Each loading station has a stop button and a start button, set in the machine's deck. This part holds the pair, and must lift off upwards with both buttons still in it.

Datum: a point on the deck's top face. The deck is 3 mm thick and has two 28 mm openings, centred 13 mm behind and 27 mm ahead of the datum, one for each button. It also has four M3 threads at ±19 mm across and ±51 mm along. Both buttons have M19 x 1 barrels and nuts 22 mm across flats and 3 mm high. The stop button's collar is 27 mm wide, and people will hit it hard. A table edge passes 27 mm to one side. Glue gets wiped off here. 400 a year.

The deck's openings are wide enough for the nuts, 25.4 mm over their corners. So the buttons can be clamped in a thin plate that lies on the deck, with each nut sunk in its opening.

I laser-cut the plate from 1.2 mm steel and powder coat it. A blow on the stop button hardly bends it: the 27 mm collar nearly spans the 28 mm opening, so the force goes almost straight into the deck.

The outline is 50 x 115 mm. That leaves about 6 mm from the screw centres to the edges, and 2 mm to the passing table. The corners have 3 mm radii, for wiping hands. The button holes are 19.3 mm and the screw holes 3.4 mm, so buttons and screws drop in after coating. Four M3 screws from above release the whole station.

The part in CadQuery (millimetres):

```python
"""Button plate."""

import cadquery as cq


def pm(half, middle=0):
    """The two values that lie half to each side of middle."""
    return (middle - half, middle + half)


def grid(first, second):
    return [(a, b) for a in first for b in second]


SHEET = 1.2
CLEAR = {3: 3.4, 4: 4.5, 5: 5.5, 6: 6.6, 8: 9}
BUTTON_D = 19  # panel buttons M19 x 1
STATION_SIZE = (50, 115)
STATION_SCREWS = grid(pm(19), pm(51))
STOP_Y, START_Y = 13, -27

plate = (
    cq.Workplane("XY")
    .rect(*STATION_SIZE)
    .extrude(SHEET)
    .edges("|Z")
    .fillet(3)
)
buttons = (
    cq.Workplane("XY")
    .pushPoints(grid([0], (STOP_Y, START_Y)))
    .circle((BUTTON_D + 0.3) / 2)
    .extrude(SHEET)
)
screws = (
    cq.Workplane("XY")
    .pushPoints(STATION_SCREWS)
    .circle(CLEAR[3] / 2)
    .extrude(SHEET)
)

result = plate.cut(buttons).cut(screws)
```
